Design the floor board that carries a 65 kg payload in the forward hold of an unmanned boat. The load can double when the boat is craned, and it must stay put upside down.

Measure y aft from the front of the first cross floor, and x from the centre. Four ASA floors, 10 mm thick, start at y 0, 250, 500 and 750. Each offers a seat 250.5 mm wide, with a shoulder 25 mm wide and 10 mm high at each end. The board also has to keep the floors at their stations while the frame is glued.

The payload sits at x 0, y 382 and is held by 25 mm straps. An electronics box needs four M5 screws at x ±138, y 45 and 155. A pump needs four at x 52 and 128, y 650 and 710, and its 14 mm suction hose drops at x 74, y 561. The bilge is damp and salty. Yearly need: 10.

Doubled, the payload weighs 1,275 N, and it sits between floors with 240 mm clear. Taken as a line load at mid-span on a board 300 mm wide and 10 mm thick, that gives 1,275 x 240 / 4 / 5,000 mm³ = 15 MPa, which ASA bears. ASA also glues to the floors and ignores salt water.

The board is cut on a CNC router, because its accuracy is what spaces the frame. A laser would melt and char ASA this thick, and give off hydrogen cyanide. The cutter leaves the notches' inner corners round, so they are filed square to let the floors' shoulders in. Each edge has four notches, 25 mm deep and 10.5 mm wide, that drop over the floors' shoulders. The end notches are open at the board's ends, so they stop the first and last floors only from moving inward; these two are clamped flush with the board's ends while the glue sets. Elsewhere a floor has 0.25 mm of play on each side.

Four slots, 40 x 10 mm, stand at x ±125 and 60 mm before and behind the payload's middle. A strap passes under the board between two of them, so it holds in any attitude. The M5 holes are tapped straight into the 10 mm board. A 32 mm opening lets the hose down with room to bend.

CAD program (FreeCAD, mm):

```python
"""Fore sole. x runs to port and y aft from the boat's stem, so the brief's y 0 lies at y = 1090 here; the underside lies on z = 0."""

import FreeCAD as App
import Part
from FreeCAD import Vector

BOARD_T = 10
FORE_SOLE = (1090, 1850, 150, (1090, 1340, 1590, 1840))  # front, back, half, floors
PAYLOADS, LASHING, LASHING_PITCH = (1472, 4230), (30, 10), (250, 120)  # y of the clear places on the fore and aft soles; slots for 25 mm straps
SOLE_NOTCH = 25
NOTCH_PLAY = 0.25
BOX_EARS = (276, 110)
CONTROL_BOX_Y = 1190
PUMP_SIZE, PUMP_HOLES = (60, 110, 60), (76, 60)  # a bought case on a flange with four M5 holes
PUMPS = ((90, 1770), (120, 3185), (95, 3760))
HOSE_REACH = 50


def corners(width, length, x=0, y=0):
    return [(x + sx * width / 2, y + sy * length / 2) for sx in (1, -1) for sy in (1, -1)]


def through(points, d, thickness):
    """Holes through a plate that lies on z = 0; threads are plain, at their major diameter."""
    return [Part.makeCylinder(d / 2, thickness, Vector(x, y, 0)) for x, y in points]


def slot(x, y, straight, width, thickness):
    """A round-ended slot along y through a plate that lies on z = 0."""
    r, h = width / 2, straight / 2
    a, b = Vector(x + r, y - h, 0), Vector(x + r, y + h, 0)
    c, d = Vector(x - r, y + h, 0), Vector(x - r, y - h, 0)
    outline = Part.Wire([
        Part.LineSegment(a, b).toShape(),
        Part.Arc(b, Vector(x, y + h + r, 0), c).toShape(),
        Part.LineSegment(c, d).toShape(),
        Part.Arc(d, Vector(x, y - h - r, 0), a).toShape(),
    ])
    return Part.Face(outline).extrude(Vector(0, 0, thickness))


PUMP_PORTS = [(s * 16, -PUMP_SIZE[1] / 2 - 14, 44) for s in (1, -1)]  # outlet, inlet
front, back, half, floors = FORE_SOLE
pump = PUMPS[0]
payload = PAYLOADS[0]
holes = through(corners(*BOX_EARS, 0, CONTROL_BOX_Y) + corners(*PUMP_HOLES, *pump), 5, BOARD_T)

# The end notches take off all four corners of the board
board = Part.makeBox(2 * half, back - front, BOARD_T, Vector(-half, front, 0))
notches = [
    Part.makeBox(2 * SOLE_NOTCH, BOARD_T + 2 * NOTCH_PLAY, BOARD_T, Vector(s * half - SOLE_NOTCH, y - NOTCH_PLAY, 0))
    for y in floors
    for s in (1, -1)
]
hose_hole = through([(pump[0] + PUMP_PORTS[1][0], pump[1] + PUMP_PORTS[1][1] - HOSE_REACH)], 32, BOARD_T)
slots = [slot(x, y, *LASHING, BOARD_T) for x, y in corners(*LASHING_PITCH, 0, payload)]

result = board.cut(notches + hose_hole + slots + holes).removeSplitter()
Part.show(result)
```
